The yoke holds a trolley jack's handle and works its two pumps. Datum: the pivot axis at mid-width, handle upright.

- It swings back 60 degrees on two 16 mm studs between side plates 118 mm apart.
- A pump roller, 20 × 73 mm, turns on a 12 mm pin, 23.9 mm behind and 2.1 mm below the datum. Its load is 10.2 kN, up to 7 kN of it at one end. Circlips on the pin need access.
- The pumps, 71 mm wide together, stand in the middle.
- The handle, 32 mm thick, stands on a floor at 29 mm. It may turn but not pull out: it has a groove 9 mm wide, centred at 39.5 mm, for an M8 thumb screw.
- A 20 mm driver comes up through that floor.
- Two 15 mm steel stops, 25 mm in front and 10.5 mm up, hold it upright.
- Hand force: 300 N, 1,040 mm above the floor that the handle stands on.
- Light; 4,000 a year.

A socket, two legs and two ears in one light piece call for a casting: aluminium A356, poured in a metal die that parts on the middle plane, with 2 degrees of draft and a core in the socket.

The legs leave 73 mm for the pumps and are about 21 mm thick, which gives the studs long bearings. Ears behind them carry the roller pin. At about 8.3 mm thick they see 7,000 / (12 × 8.3) = 70 MPa. A hollow 20 mm across in each leg leaves room to spread the circlip.

The socket is 32.6 mm wide and 66 mm deep, with a wall of about 6.7 mm. The hand's 310 N·m puts about 44 MPa in that tube alone, and sloping shoulders lead it into the legs. Triangular windows save weight between tube and shoulders; they thin the tube's sides to 5.2 mm, where the hand's bending hardly loads it.

A boss at 39.5 mm takes the thumb screw. The legs' flat front faces meet the stops. Socket and pin holes are machined, and the yoke is powder coated.

CAD program (CadQuery, mm):

```python
"""Yoke."""

import math

import cadquery as cq


def polar(radius, degrees):
    return radius * math.cos(math.radians(degrees)), radius * math.sin(math.radians(degrees))


INSIDE = 59
FORK_D = 20
YOKE_T, YOKE_W, YOKE_TOP_W, YOKE_H, YOKE_SHOULDER, YOKE_ARCH, YOKE_GAP, CAST_DRAFT = 35, 2 * INSIDE - 1.4, 46, 95, 28, 24, 73, 2
YOKE_WINDOW = [(21.5, 38), (46, 38), (21.5, 83)]
YOKE_TUBE, YOKE_COLLAR, COLLAR_H, SOCKET_D, SOCKET_FLOOR, YOKE_STUD = 46, 49, 7, 32.6, 29, 16
CAM_R = 24
CAM_ANGLE = -5
CAM_PIN = 12
EAR_OUT = 46
THUMB_X = 32.5
CAM = polar(CAM_R, CAM_ANGLE)
CAM_WELL = 20  # a hollow in each leg, in which a DIN 471 circlip is spread over the roller pin
FLANGE_L = 6
GROOVE_L = 9
THUMB_Z = SOCKET_FLOOR + FLANGE_L + GROOVE_L / 2


def turned(*corners):
    """Solid of revolution about Z through (diameter, z) corners."""
    points = [(d / 2, z) for d, z in corners]
    return cq.Workplane("YZ").polyline(points).close().revolve(360, (0, 0, 0), (0, 1, 0))


def outline(*corners):
    """Sketch of the closed outline through (u, v) corners."""
    return cq.Sketch().face(cq.Wire.makePolygon([cq.Vector(*c) for c in corners], close=True))


def ear_outline():
    """Hull of the round foot and the boss around the roller pin."""
    foot_r = YOKE_T / 2 - 0.5
    spread = math.degrees(math.acos((foot_r - CAM_PIN) / CAM_R))

    def on_cam(degrees):
        x, z = polar(CAM_PIN, degrees)
        return CAM[0] + x, CAM[1] + z

    low, high = CAM_ANGLE - spread, CAM_ANGLE + spread
    return (
        cq.Workplane("XZ")
        .moveTo(*polar(foot_r, low))
        .lineTo(*on_cam(low))
        .threePointArc(on_cam(CAM_ANGLE), on_cam(high))
        .lineTo(*polar(foot_r, high))
        .threePointArc(polar(foot_r, CAM_ANGLE + 180), polar(foot_r, low))
        .close()
    )


def yoke_casting():
    """Parted on its middle plane, x = 0."""
    half, top, leg, foot = YOKE_W / 2, YOKE_TOP_W / 2, YOKE_GAP / 2, -YOKE_T

    # seen from the side: slab with round feet, tube and collar
    body = (
        cq.Workplane("XZ")
        .moveTo(-YOKE_T / 2, 0)
        .threePointArc((0, -YOKE_T / 2), (YOKE_T / 2, 0))
        .lineTo(YOKE_T / 2, YOKE_H + 1)
        .lineTo(-YOKE_T / 2, YOKE_H + 1)
        .close()
        .extrude(YOKE_W, both=True)
    )
    body = body.cut(cq.Workplane("XZ").center(*CAM).circle(CAM_WELL / 2).extrude(YOKE_W, both=True))
    body = body.union(
        turned(
            (0, YOKE_ARCH - 1),
            (YOKE_TUBE, YOKE_ARCH - 1),
            (YOKE_TUBE, YOKE_H - COLLAR_H - 1),
            (YOKE_COLLAR, YOKE_H - COLLAR_H),
            (YOKE_COLLAR, YOKE_H + 1),
            (0, YOKE_H + 1),
        )
    )

    ears = ear_outline().extrude(YOKE_W, both=True).intersect(
        cq.Workplane("YZ").rect(2 * EAR_OUT + 1, YOKE_H).extrude(2 * CAM_R, taper=CAST_DRAFT)
    )

    front = (
        outline(
            (-half, foot), (half, foot), (half, YOKE_SHOULDER),
            (top, YOKE_H), (-top, YOKE_H), (-half, YOKE_SHOULDER),
        )
        .vertices(">>Y[1]")
        .fillet(6)
        .reset()
        .vertices(">Y")
        .fillet(2)
        .reset()
    )
    yoke = (
        cq.Workplane("YZ")
        .placeSketch(front)
        .extrude(40, taper=CAST_DRAFT)
        .mirror("YZ", union=True)
        .intersect(body)
        .union(ears)
    )

    # arch and windows
    arch = (
        outline((-leg, foot), (leg, foot), (leg, YOKE_ARCH), (-leg, YOKE_ARCH))
        .vertices(">Y")
        .fillet(10)
        .reset()
    )
    window = outline(*YOKE_WINDOW).vertices().fillet(2.5).reset()
    arch_core = cq.Workplane("YZ").placeSketch(arch).extrude(40, taper=-CAST_DRAFT).mirror("YZ", union=True)
    window_core = cq.Workplane("YZ").placeSketch(window).extrude(40, taper=-CAST_DRAFT).mirror("YZ", union=True)
    yoke = yoke.cut(arch_core).cut(window_core).cut(window_core.mirror("XZ"))

    # boss for the thumb screw
    boss = cq.Workplane("YZ", origin=(0, 0, THUMB_Z)).circle(9).extrude(THUMB_X, taper=CAST_DRAFT)
    return (
        yoke.union(boss)
        .edges(cq.selectors.BoxSelector((19, -11, THUMB_Z - 11), (26, 11, THUMB_Z + 11), boundingbox=True))
        .fillet(2)
    )


socket = turned(
    (0, 0),
    (FORK_D + 0.6, 0),
    (FORK_D + 0.6, SOCKET_FLOOR),
    (SOCKET_D, SOCKET_FLOOR),
    (SOCKET_D, YOKE_H + 1),
    (0, YOKE_H + 1),
)
stud_hole = cq.Workplane("XZ").circle(YOKE_STUD / 2).extrude(YOKE_W, both=True)
pin_hole = cq.Workplane("XZ").center(*CAM).circle(CAM_PIN / 2).extrude(YOKE_W, both=True)
thumb_hole = cq.Workplane("YZ", origin=(0, 0, THUMB_Z)).circle(8 / 2).extrude(THUMB_X)

result = yoke_casting().cut(socket).cut(stud_hole).cut(pin_hole).cut(thumb_hole)
```
